A pallet lifter's carriage is an upright steel plate with two forks reaching out behind it. One of these beams stiffens the plate's upper edge and another its lower edge, and they carry the forks' short rails.

- The plate is 1,388 mm wide, 615 high and 10 thick, with an opening 365 mm high at mid-height. It is guided 650 mm to either side of its middle.
- Datum: the plate's centre. The rail pads are 40 mm high and 180 long. They lie 247.5 mm above and below it, centred 600 mm to the right and 320 mm to the left, on the beams' rear faces.
- Each fork pulls or pushes each beam with 1.7 kN, square to the plate. Under load the forks are closed, and this acts 560 mm to the right and 280 mm to the left.
- Fence posts, 40 mm square, stand on the upper beam.
- Flat plates close both ends.
- All joints are permanent.
- 40 a year.

The forks try to bend the plate out of its plane, so the beam needs depth behind the plate and a flat rear face for the rail pads. A closed tube gives both and resists twist. It is 60 x 120 x 4 mm S235, sawn to the plate's 1,388 mm and welded on.

The 120 mm height puts the beam's centre on the rails' line when its edge is flush with the plate's. It also stays 5 mm clear of the opening. The 60 mm depth leaves 10 mm on each side of a fence post. Only 2 mm of that is flat before the tube's 8 mm corner radius begins, but a 3 mm fillet weld fits: at its edge the corner has dropped by less than 0.1 mm.

The largest moment is at the left fork: 1.33 kN x 370 mm = 0.49 kN m. On 27,100 mm³ that is 18 N/mm², without counting the plate's help.

The end plates seal the tube. A 4.2 mm hole underneath, 60 mm from one end, lets the hot air out during welding.

The part in CadQuery (millimetres):

```python
"""Lifter beam, drawn standing on its left end. The origin is the middle of that end; as fitted, x points to the rear and y up."""

import cadquery as cq

LIFTER = (1388, 615, 10)  # w, h, t
LIFTER_BEAM = (60, 120, 4)  # w, h, wall


def tube(section, length):
    """A hollow section along z."""
    w, h, wall = section
    bore = (
        cq.Workplane("XY")
        .rect(w - 2 * wall, h - 2 * wall)
        .extrude(length)
        .edges("|Z")
        .fillet(wall)
    )
    return (
        cq.Workplane("XY")
        .rect(w, h)
        .extrude(length)
        .edges("|Z")
        .fillet(2 * wall)
        .cut(bore)
    )


def vent(section):
    """The hole that lets the air out of a welded hollow"""
    w, h, wall = section
    return (
        cq.Workplane("XZ", origin=(0, -h / 2, 60))
        .circle(4.2 / 2)
        .extrude(-wall)
    )


result = tube(LIFTER_BEAM, LIFTER[0]).cut(vent(LIFTER_BEAM))
```
